At the tail of a line-following robot, one small wheel rolls freely on a fixed axle while its arm swivels beneath the body.

- Axle: 2.5 mm steel rod, 5.5 mm above the floor.
- On one side a steel washer, 5 mm across, bears against the wheel. On the other an E-clip, 4.5 mm across, retains it.
- Washer and clip leave 5 mm between them, and 0.2 mm of play is wanted on each side.
- The deck's underside is 10 mm above the floor. In plan, its edge comes within 5 mm of the wheel's centre when the arm is swung fully aside.
- Speed: about 250 rpm. Load: 1 N running, 10 N when a hand leans on the body.
- The wheel must roll over 1 mm steps. Its side grip on the floor must steer the arm, 41 mm behind a pivot that rubs with up to 2.2 N mm when dry.
- No upkeep beyond a clip change.

With no bearing to buy or oil, the wheel itself must run on the steel rod. Acetal does that, and it still grips the floor enough to steer the arm: at a friction of about 0.2 and 1 N, 0.2 × 1 × 41 = 8 N mm, against the pivot's 2.2 N mm. At 10 N the bore sees 10/(2.5 × 4.6) = 0.9 MPa.

The axle height fixes the diameter at 11 mm, and the space between washer and clip gives a width of 4.6 mm. The bore is 2.7 mm, 0.2 mm over the rod, with a small countersink at one mouth. The edges are rounded to 1.5 mm, so the wheel climbs a tape edge at an angle and does not dig in.

A solid disc this thick would sink as it cools in the mould. A ring-shaped recess, 2.8 mm deep, is cored from the clip's side. It leaves a hub 5.2 mm across, which the clip can bear on, and a 1.7 mm rim. The other face stays closed and flat for the washer.

CAD program (FreeCAD, mm):

```python
"""Trailing wheel, with its axle along Z and its clip side at z = 0."""

import FreeCAD as App
import Part
from FreeCAD import Vector

LEAD_IN = 0.3
TAIL_D, TAIL_W, TAIL_EDGE_R = 11, 4.6, 1.5
TAIL_HUB_R, TAIL_RIM_R, TAIL_CORE_DEPTH = 2.6, 3.8, 2.8  # cored from the clip's side
TAIL_BORE = 2.7

wheel = Part.makeCylinder(TAIL_D / 2, TAIL_W)
wheel = wheel.makeFillet(TAIL_EDGE_R, [e for e in wheel.Edges if isinstance(e.Curve, Part.Circle)])

core = Part.makeCone(TAIL_RIM_R, TAIL_RIM_R - 0.1, TAIL_CORE_DEPTH)
hub = Part.makeCone(TAIL_HUB_R, TAIL_HUB_R + 0.1, TAIL_CORE_DEPTH)
wheel = wheel.cut(core.cut(hub))

bore = Part.makeCylinder(TAIL_BORE / 2, TAIL_W + 2, Vector(0, 0, -1))
sink_r = (TAIL_BORE + LEAD_IN) / 2
countersink = Part.makeCone(sink_r, 0, sink_r)  # 90 degrees
wheel = wheel.cut(bore).cut(countersink)

result = wheel
Part.show(result)
```
